A 3.25 kg floor robot runs into furniture at 0.29 m/s; this piece covers its front half, passes a light touch to two levers and takes the blow. Datum: body centre on the floor, y rearwards, in mm. It moves 4 back and may yield 2 aside. Behind it stands the chassis wall, radius 158, top at z 70, but cut down to z 39.5 where the sensors look out, among other places from 10° to 39° either side of the nose; a deck lies above at z 72.7. Two fixed pins, 6.5 thick there, pass between them at (±150.5, −8). The levers touch its inside at ±20° from the nose, z 32.5, radius 165 about (0, −2). The fixed rear skin starts at y 13. A dark pane, 2 thick and 24 high, centred at z 47.5, covers it to y −10.5; infrared sensors look out ahead and sideways. Six screws at z 19.5, radius 167.4 about (0, −2), ±16°, ±48° and ±78°, hold a foot strip. 50,000 a year.

The blow is ½ × 3.25 × 0.29² = 0.14 J. The lever springs take little of it, so two upright ribs inside the wall land on the chassis after 4 mm and spare the levers. They stand at ±29° from the nose, where the chassis wall is cut down, so only their lowest 17 mm, up to z 39.5, bear on it.

The part is moulded ABS with a 2.8 mm wall. A 2 mm flange at z 70.3 runs in over the chassis wall and under the deck, which makes the bumper captive without screws. Lugs on the flange have three-cornered slots round the two pins: the corner centres the bumper when it is forward, and the widening slot lets it yield aside.

The pane is taped into a seat 1.9 deep. That leaves only 0.9 mm of wall behind it, which relies on the pane for stiffness. Five openings, 19 high, let the sensors see. Three slides draw seat and openings. The rib at the foot is cored between its six screw pilots.

The model, in CadQuery:

```python
"""Bumper."""

from math import atan2, cos, degrees, radians, sin, tan
import cadquery as cq

WALL = 2.0
DRAFT = 0.6
SCREW_BOSS = 6.2
SMALL_PILOT = 1.75
SIDES = (1, -1)
DIAMETER, HEIGHT = 342, 78
SKIN_R = 168
SKIN_DRAFT = 1.0
SKIRT_Z, SHOULDER_Z, RIM_Z = 13, 74, 77
RIM_TOP_R = 163.5
BUMPER_Y, BUMPER_END_Y, BUMPER_WALL, BUMPER_TRAVEL = -2, 2, 2.8, 4
STRIP_Z, BUMPER_Z, BUMPER_RIB_Z, BUMPER_RIB_FROM = 16, 19.5, 27, 187.6
WINDOW_Z = 47.5
WINDOW_HEIGHT = 24
WINDOW_END_Y = -10.5
WINDOW_SEAT = 1.9
FLANGE_R, FLANGE_Z, BUMPER_YIELD = 153, 70.3, 2
FRONT_OPENINGS, SIDE_OPENING, BUMPER_STOPS = [(-127, -88), (-72, 72), (88, 127)], (-94, -26), (241, 299)
STRIP_SCREW_R, STRIP_SCREWS = 167.4, (192, 222, 254, 286, 318, 348)
LEDGE_Z = 18.2
CHASSIS_R = 158
TOWERS = [(150.5, -8), (-150.5, -8), (63, -108), (-63, -108), (146, 27), (-146, 27), (148, 56), (0, -22.5)]
TOWER_TOP = 59


def polar(r, angle, centre=(0, 0)):
    return centre[0] + r * cos(radians(angle)), centre[1] + r * sin(radians(angle))


def lean(height, angle=DRAFT):
    return height * tan(radians(angle))


def skin(z):
    return SKIN_R - lean(z - SKIRT_Z, SKIN_DRAFT)


def inner(z):
    return skin(z) - BUMPER_WALL


BUMPER_CENTRE = (0, BUMPER_Y)


def ring(profile, start, end):
    """The profile of (radius, z) points revolved about the upright axis of the bumper."""
    return (
        cq.Workplane("XZ", origin=(*BUMPER_CENTRE, 0))
        .polyline(profile).close()
        .revolve(end - start, (0, 0, 0), (0, 1, 0))
        .rotate((*BUMPER_CENTRE, 0), (*BUMPER_CENTRE, 1), start)
    )


def window_band(inset, thick, gap=0.0):
    """The dark band with its round ends."""
    z0, z1, r = WINDOW_Z - WINDOW_HEIGHT, WINDOW_Z + WINDOW_HEIGHT, WINDOW_HEIGHT / 2
    band = ring([(skin(z0) - inset, z0), (skin(z0) - inset + thick, z0), (skin(z1) - inset + thick, z1), (skin(z1) - inset, z1)], 180, 360)
    y0, y1, width = -200, WINDOW_END_Y - r, WINDOW_HEIGHT + 2 * gap
    outline = (
        cq.Workplane("YZ", origin=(0, (y0 + y1) / 2, WINDOW_Z))
        .slot2D(y1 - y0 + width, width)
        .extrude(200, both=True)
    )
    return band.intersect(outline)


rib_r = DIAMETER / 2
wall = [(inner(BUMPER_Z), BUMPER_Z), (skin(BUMPER_Z), BUMPER_Z), (skin(SHOULDER_Z), SHOULDER_Z), (RIM_TOP_R + 1.6, RIM_Z), (RIM_TOP_R + 0.3, RIM_Z),
        (RIM_TOP_R, FLANGE_Z + WALL), (FLANGE_R, FLANGE_Z + WALL), (FLANGE_R, FLANGE_Z), (inner(FLANGE_Z), FLANGE_Z)]
rib = [(SKIN_R - 1, BUMPER_Z), (rib_r, BUMPER_Z), (rib_r - 0.15, BUMPER_RIB_Z - 1.2), (skin(BUMPER_RIB_Z) - 0.3, BUMPER_RIB_Z + 0.3)]
coring = [(SKIN_R - 1.2, BUMPER_Z), (rib_r - 1.8, BUMPER_Z), (rib_r - 2.1, BUMPER_RIB_Z - 2.8), (SKIN_R - 0.9, BUMPER_RIB_Z - 2.8)]
x, y = TOWERS[0]

behind = (
    cq.Workplane("YZ")
    .polyline([
        (BUMPER_END_Y, HEIGHT),
        (BUMPER_END_Y, SHOULDER_Z),
        (BUMPER_END_Y - lean(SHOULDER_Z - STRIP_Z), STRIP_Z),
        (200, STRIP_Z),
        (200, HEIGHT),
    ])
    .close()
    .extrude(200, both=True)
)
bumper = ring(wall, 170, 370).cut(behind)
bumper = bumper.union(ring(rib, BUMPER_RIB_FROM, 540 - BUMPER_RIB_FROM))

# Coring of the rib and pilots for the strip
for a, b in zip(STRIP_SCREWS, STRIP_SCREWS[1:]):
    bumper = bumper.cut(ring(coring, a + 1.2, b - 1.2))
bumper = bumper.cut(
    cq.Workplane("XY", origin=(0, 0, BUMPER_Z))
    .pushPoints([polar(STRIP_SCREW_R, a, BUMPER_CENTRE) for a in STRIP_SCREWS])
    .circle(SMALL_PILOT / 2)
    .extrude(5.8)
)

# Lugs on two bosses of the shell, whose three-cornered slots centre the bumper and let it yield aside, and ribs that take a blow
lug_x0, lug_x1 = x - 6.5 - BUMPER_YIELD, FLANGE_R + 3
play = SCREW_BOSS + 2 * lean(FLANGE_Z + WALL - TOWER_TOP) + 0.4
corners = [(0, -0.2), (-BUMPER_YIELD, -BUMPER_TRAVEL - 0.3), (BUMPER_YIELD, -BUMPER_TRAVEL - 0.3)]
for side in SIDES:
    lug = (
        cq.Workplane("XY", origin=(side * (lug_x0 + lug_x1) / 2, y - 2, FLANGE_Z))
        .rect(lug_x1 - lug_x0, 18)
        .extrude(WALL)
        .edges("|Z").fillet(2)
    )
    lug_slot = (
        cq.Workplane("XY", origin=(side * x, y, FLANGE_Z))
        .polyline(corners).close()
        .offset2D(play / 2)
        .extrude(WALL)
    )
    bumper = bumper.union(lug).cut(lug_slot)

tip_r = 1.3
for a in BUMPER_STOPS:
    tip = cq.Vector(*polar(CHASSIS_R - lean(FLANGE_Z - LEDGE_Z) + tip_r, a)) - cq.Vector(0, BUMPER_TRAVEL)
    root = cq.Vector(*polar(inner(FLANGE_Z) + 0.9, degrees(atan2(tip.y - BUMPER_Y, tip.x)), BUMPER_CENTRE))
    along = root - tip
    middle = ((tip.x + root.x) / 2, (tip.y + root.y) / 2, FLANGE_Z)
    stop = (
        cq.Workplane(cq.Plane(middle, (along.x, along.y, 0), (0, 0, -1)))
        .slot2D(along.Length + 2 * tip_r, 2 * tip_r)
        .extrude(FLANGE_Z - (BUMPER_Z + 3), taper=DRAFT)
    )
    bumper = bumper.union(stop)

# Seat of the window, and five openings behind it
bumper = bumper.cut(window_band(WINDOW_SEAT, 4, 0.2))
opening_height = WINDOW_HEIGHT - 2 * 2.5
for x0, x1 in FRONT_OPENINGS:
    bumper = bumper.cut(
        cq.Workplane("XZ", origin=((x0 + x1) / 2, -100, WINDOW_Z))
        .rect(x1 - x0, opening_height)
        .extrude(75)
        .edges("|Y").fillet(6)
    )
y0, y1 = SIDE_OPENING
bumper = bumper.cut(
    cq.Workplane("YZ", origin=(-175, (y0 + y1) / 2, WINDOW_Z))
    .rect(y1 - y0, opening_height)
    .extrude(350)
    .edges("|X").fillet(6)
)

result = bumper
```
